Design the beam that carries one rotor of a heavy drone. From its inner end, a socket of 45.4 mm bore holds the first 60 mm, with an upright M5 bolt at 13 mm; a split clamp of 45 mm bore grips it from 451 to 507 mm, with a 5 mm dowel at 478 mm that must fix the clamp 5° from straight down, toward the right as one looks outward. The rotor lifts with up to 370 N at 569 mm. Leads lie inside in loose turns 40.5 mm across. It works outdoors, and 200 a year are needed.

Socket and clamp set the outside at 45 mm and the leads ask for 40.5 mm inside, so the wall can be 2.2 mm at most. A drawn 45 × 2 mm tube in 6061-T6 fits both and leaves a 0.2 mm bond line in the socket.

The worst bending is at the socket's mouth: 370 × 509 = 188 N·m, over 2,781 mm³, gives 68 MPa. The tube's own bending then lifts the rotor about 3.7 mm, which is acceptable. Carbon tube would be lighter and stiffer but dearer, and a clamp and cross bolt suit metal better.

The tube is sawn to 507 mm, flush with the clamp's outer end. It has two drillings: 5.5 mm through both walls for the bolt, and 5.2 mm through the lower wall for the dowel, turned 5° to the right. The dowel's play of 0.1 mm each way lets the rotor's lean vary by about 0.3°. The drilled angle makes this tube handed.

The part in CadQuery (millimetres):

```python
"""Arm tube B. x runs outward from the arm's root, with the tube's inner end at x = 90, and z is up; CLAMP_X and CLOCK_X count from the rotor."""

import cadquery as cq

CLEAR = {3: 3.4, 4: 4.5, 5: 5.5, 6: 6.6}  # ISO 273 medium
ARM_L = 659  # root to rotor
TUBE_D = 45
TUBE_WALL = 2
TUBE_START = 90
CROSS_BOLT_X = 103
ROLL = 5  # the rotors lean round their arms, to help yaw
CLAMP_X = (-118, -62)
CLOCK_X, CLOCK_D = -91, 5  # dowel that sets the lean

TUBE_END = ARM_L + CLAMP_X[1]

hand = -1

tube = (
    cq.Workplane("YZ", origin=(TUBE_START, 0, 0))
    .circle(TUBE_D / 2)
    .circle(TUBE_D / 2 - TUBE_WALL)
    .extrude(TUBE_END - TUBE_START)
)

cross_bolt = (
    cq.Workplane("XY", origin=(CROSS_BOLT_X, 0, 0))
    .circle(CLEAR[5] / 2)
    .extrude(TUBE_D, both=True)
)

clock_dowel = (
    cq.Workplane("XY", origin=(ARM_L + CLOCK_X, 0, 0))
    .circle((CLOCK_D + 0.2) / 2)
    .extrude(-TUBE_D)
    .rotate((0, 0, 0), (1, 0, 0), hand * ROLL)
)

result = tube.cut(cross_bolt).cut(clock_dowel)
```
